Inside a wooden guitar neck, a steel rod with an M5 thread pulls with up to 1,000 N to straighten the neck, and this part holds its heel end. Measured down from the neck's flat glue face, the rod's axis is 12 mm deep where it meets the part, and it slopes 0.7° deeper toward the heel. From the part toward the head, the rod lies in a channel 6.1 mm wide and 15 mm deep, cut from the glue face and open into the part's pocket; a plastic sleeve and a filler strip fill it, but stop 0.5 mm short of the part. The heel is maple, 19 mm thick with its grain along the rod, and a fretboard is glued over everything, so nothing may stand above the glue face or be serviced later; 3,000 are needed a year.

The anchor has to turn a thread's pull into a pressure that maple can bear, from a pocket that is easy to cut. An upright round barrel can do both: its seat is one drilled hole.

It is 20 mm in diameter and 16 mm long, which leaves 3 mm of maple under it. The tapped cross-hole goes right through, 12 mm below the top and tilted 0.7° to suit the rod, so the thread isn't forced to bend.

The pull lies 4 mm below the barrel's middle, so the wood is pressed mostly at the lower end. The rod's channel takes away the middle 6.1 mm of the wood that the barrel is pulled against, and leaves 13.9 mm of its width. Taking a triangular pressure over 12 mm, and leaving out the 1 mm of wood below the channel, the peak is 2 × 1,000 / (13.9 × 12) = 12 MPa. Hard maple crushes at about 54 MPa along its grain, and at much less on slanting sides like these. Midway across each strip of wood, the barrel presses at about 41° to the grain. With 54 MPa along the grain and 10 MPa across it, Hankinson's formula gives maple about 19 MPa there, so it bears the pull. A 10 mm barrel would press on only 3.9 mm of width, at about 54° to the grain: the peak would be 43 MPa where maple bears about 14 MPa, and the barrel could sink into the wood. At 16 mm it would be 17 MPa against about 17 MPa, with nothing to spare. The steel below the hole is only 1.4 mm thick at the heel side.

The neck's designer is asked for a seat 20.1 mm in diameter, and the designers of the sleeve and filler strip are asked to cut them 5 mm shorter at this end than for a 10 mm barrel, so that they still stop 0.5 mm short. The rod ends 4 mm past the barrel's middle, so its designer is asked for at least 14 mm of full thread at this end, where a 10 mm barrel would need 9 mm.

Mild steel bar is sawn to length, drilled and tapped in a jig, tumbled and zinc-plated against damp.

The part in FreeCAD (millimetres):

```python
"""Rod anchor."""

import FreeCAD as App
import Part
from FreeCAD import Vector

GLUE_Z = 3
ROD_D = 5
ROD_Z = -4
ROD_X0 = 210
ROD_SLOPE = 0.7  # degrees: it lies deeper toward the heel, where it has more lever
ANCHOR_D = 20  # spreads the pull over the maple on both sides of the rod's channel
ANCHOR_H = 16
WASHER_X = 622
ROD_BED = App.Placement(
    Vector(0, 0, ROD_Z), App.Rotation(Vector(0, 1, 0), -ROD_SLOPE), Vector(WASHER_X, 0, 0)
)
ANCHOR_X = ROD_X0 + 4

middle = ROD_BED.multVec(Vector(ANCHOR_X, 0, 0)) - Vector(ANCHOR_X, 0, GLUE_Z)
along = ROD_BED.Rotation.multVec(Vector(1, 0, 0))
bore = [Part.makeCylinder(ROD_D / 2, ANCHOR_D, middle, way) for way in (along, -along)]
anchor = Part.makeCylinder(ANCHOR_D / 2, ANCHOR_H, Vector(0, 0, -ANCHOR_H)).cut(bore)

result = anchor
Part.show(result)
```
